A robotic lawn mower notices that it has been lifted when its front suspension arms hang down. A sensor behind the chassis floor reads a magnet on each arm. This part holds that magnet. Datum: the post's axis, with z 0 on the arm's floor; sizes in mm.

- Arm floor: 3 thick, with a 3.2 hole on the axis for a 2.9 x 9.5 screw from below.
- Ribs of the arm stand 8 from the axis, up to z 17.
- Chassis underside: z 33 with the mower standing.
- Magnet: disc 10 x 5, glued in, its top at most 12 below the chassis.
- The arm turns about a pivot 116 behind the axis at z 17, up to 4.7 degrees upward with its buffer fully squeezed. Nothing may touch.
- Wet grass and shaking; no other load.
- Non-magnetic.
- 60,000 a year.

Two limits set the height. The magnet must come within 12 mm of the chassis, yet at 4.7 degrees the post's front edge rises (116 + 6.8) x sin 4.7 = 10 mm. A height of 22 mm leaves 11 mm at rest and about 1 mm at the worst.

The post is a plain turned shape, moulded in PA6, which is non-magnetic and holds a thread-forming screw well. The head is 13.6 mm across and passes between the ribs. Its seat is 5 mm deep and slightly wider than the magnet, for glue, so the magnet ends flush with the top. A ledge 1.5 mm wide carries it.

Below the head the stem is only 7.2 to 7.6 mm thick. The screw hole is 2.3 mm at the foot and 9 mm long; 6.5 mm of the screw reaches into it. Above it the bore opens as a cone up to the ledge, so the head is not a solid lump and the core pulls straight out.

The model, in CadQuery:

```python
"""Magnet post. Stands on a front swing arm and holds a magnet up to the sensor behind the tub's floor."""

import cadquery as cq

PILOT = {2.9: 2.3, 3.5: 2.8, 4.2: 3.35}
MAGNET_POST = (13.6, 22)
LIFT_MAGNET_SIZE = (10, 5)

(d, high), (seat, deep) = MAGNET_POST, LIFT_MAGNET_SIZE
post = (
    cq.Workplane("XZ")
    .polyline([(PILOT[2.9] / 2, 0), (3.6, 0), (3.8, high - 12), (d / 2 - 0.1, high - deep - 2), (d / 2, high), (seat / 2 + 0.15, high),
               (seat / 2 + 0.1, high - deep), (3.6, high - deep), (1.5, high - 11), (PILOT[2.9] / 2 - 0.08, 9)])
    .close()
    .revolve(360, (0, 0, 0), (0, 1, 0))
)

result = post
```
